Design the housing that holds the motor of a prosthetic elbow between its reducer and its brake. Z = 0 is the face on the reducer's ring; Z runs toward the brake. Angles run counter-clockwise, seen from the reducer.

- Frame: 50 mm bore, reaching from Z = 0 to 1.5.
- Stator: 37.96 mm across, from Z = 0.5 to 10.5, bonded.
- Rotor bearing: 9 x 4 mm, from Z = 10.5 to 14.5. Its 4 mm shaft runs on to the brake.
- Brake: 12 mm bore, seated at Z = 13.5, three M2 screws on a 22 mm circle at 30°, 150° and 270°.
- End cap: 36 mm bore, seated at Z = 12.7, 50 mm outside.
- Eight M3 screws on a 44 mm circle, first at 22.5°, pass through everything and clamp with about 3.7 kN each.
- Four leads up to 1.3 mm thick leave at radius 15.8, between -110° and -80°.

Brake torque is 0.7 N m. The air gap needs rotor and stator in line. 60 a year.

What matters is that stator, bearing and frame share one axis. I turn the housing from 6061-T6 bar, and cut the 49.96 mm pilot, the 38 mm stator bore and the 8.99 mm bearing seat in one chucking. Aluminium also leads the winding's heat outward.

The wall round the stator is 6 mm, set by the through screws: their 3.4 mm holes leave 1.3 mm on either side. The clamped ring has about 750 mm², so 8 x 3.7 kN presses it with 39 MPa.

The back is 3 mm thick. A 12 mm boss stands out of it, which centres the brake and gives the bearing its full 4 mm of seat. A step of 35.96 mm, 0.8 high, centres the end cap. The brake's M2 threads go through the back, and each lead has a 2 mm hole of its own. Overall length is 15.3 mm.

The part in build123d (millimetres):

```python
"""Motor housing. Here Z runs toward the reducer, against the brief's, and the face on the reducer's ring is at Z = -4."""

import math
from collections import namedtuple
from build123d import *

Z = (0, 0, 1)
Bore = namedtuple("Bore", "at along d depth fit blind sink head pitch", defaults=(None, False, 0, None, None))
Round = namedtuple("Round", "start outer inner chamfer", defaults=((), 0.3))
PITCH = {1.6: 0.35, 2: 0.4, 2.5: 0.45, 3: 0.5, 4: 0.7, 5: 0.8}  # ISO 261 coarse
DRILL_POINT = 118


def polar(r, angle, centre=(0, 0)):
    return centre[0] + r * math.cos(math.radians(angle)), centre[1] + r * math.sin(math.radians(angle))


def bolt_circle(d, count, first=0):
    return [polar(d / 2, first + 360 * k / count) for k in range(count)]


SPLINE_Z = (-4, 2)
CASE_SCREWS = bolt_circle(44, 8, 22.5)
BRAKE_SCREWS = bolt_circle(22, 3, 30)
MOTOR_HOUSING = Round(-19.3, [(11.96, -17.5), (35.96, -16.7), (49.96, SPLINE_Z[0])], [(7, -18.5), (8.99, -14.5), (38, SPLINE_Z[0])])
PHASE_R = 15.8
PHASE_PITCH = 10
MOTOR_HOUSING_HOLES = [*(Bore((*p, -16.7), Z, 3.4, 12.7) for p in CASE_SCREWS), *(Bore((*p, -17.5), Z, 2, 3, "tap") for p in BRAKE_SCREWS), *(Bore((*polar(PHASE_R, k * PHASE_PITCH - 90), -17.5), Z, 2, 3) for k in (-2, -1, 0, 1))]


def rounded_path(points, closed):
    """Lines through (u, v), joined by tangent arcs at each (u, v, radius)."""
    spots, corners = [Vector(*p[:2]) for p in points], []
    for k, p in enumerate(points):
        here = spots[k]
        if len(p) < 3:
            corners.append([here])
            continue
        a, b = (spots[k - 1] - here).normalized(), (spots[(k + 1) % len(spots)] - here).normalized()
        half = math.acos(a.dot(b)) / 2
        corners.append([here + a * (p[2] / math.tan(half)), here + (a + b).normalized() * (p[2] / math.sin(half) - p[2]), here + b * (p[2] / math.tan(half))])
    edges = []
    for k, corner in enumerate(corners):
        if len(corner) == 3:
            edges.append(Edge.make_three_point_arc(*corner))
        if closed or k + 1 < len(corners):
            edges.append(Edge.make_line(corner[-1], corners[(k + 1) % len(corners)][0]))
    return edges


def facing_up(edges):
    face = Face(Wire(edges))
    return face if face.normal_at().Z > 0 else -face


def outline(points):
    return facing_up(rounded_path(points, True))


def half_section(piece):
    """Corners (r, z) of a turned piece, with its outside edges chamfered."""
    def steps(rows):
        return [(d / 2, z) for (d, end), start in zip(rows, [piece.start, *(z for _, z in rows)]) for z in (start, end)]
    sharp = steps(piece.outer) + steps(piece.inner or [(0, piece.outer[-1][1])])[::-1]
    corners = []
    for k, here in enumerate(sharp):
        a, b = Vector(*sharp[k - 1]) - Vector(*here), Vector(*sharp[(k + 1) % len(sharp)]) - Vector(*here)
        if here[0] and a.cross(b).Z < 0 and min(a.length, b.length) > 3 * piece.chamfer > 0:
            corners += [(here[0] + v.X / v.length * piece.chamfer, here[1] + v.Y / v.length * piece.chamfer) for v in (a, b)]
        else:
            corners.append(here)
    return corners


def turned(piece):
    return Plane.XZ * outline(half_section(piece))


def drilled_size(hole):
    """Diameter and full depth of the drill that starts a hole."""
    if hole.fit == "tap":
        pitch = hole.pitch or PITCH[hole.d]
        return hole.d - pitch, hole.depth + 2 * pitch * hole.blind
    return (round(hole.d - 0.2, 1) if hole.fit == "ream" else hole.d), hole.depth


def drill(holes):
    for hole in holes:
        mouth, (d, depth) = Plane(hole.at, z_dir=hole.along), drilled_size(hole)
        wall = [(hole.d / 2, 0), (hole.d / 2, hole.depth)]
        if hole.sink:
            wall[:1] = [(hole.sink / 2, 0), (hole.d / 2, (hole.sink - hole.d) / 2)]
        if hole.head:
            wall[:1] = [(hole.head[0] / 2, 0), (hole.head[0] / 2, hole.head[1]), (hole.d / 2, hole.head[1])]
        if depth > hole.depth:
            wall += [(d / 2, hole.depth), (d / 2, depth)]
        point = depth + hole.blind * d / 2 / math.tan(math.radians(DRILL_POINT / 2))
        revolve(mouth * (Plane.XZ * outline([(0, 0), *wall, (0, point)])), Axis(hole.at, hole.along), mode=Mode.SUBTRACT)


with BuildPart() as housing:
    revolve(turned(MOTOR_HOUSING), Axis.Z)
    drill(MOTOR_HOUSING_HOLES)

result = housing.part
```
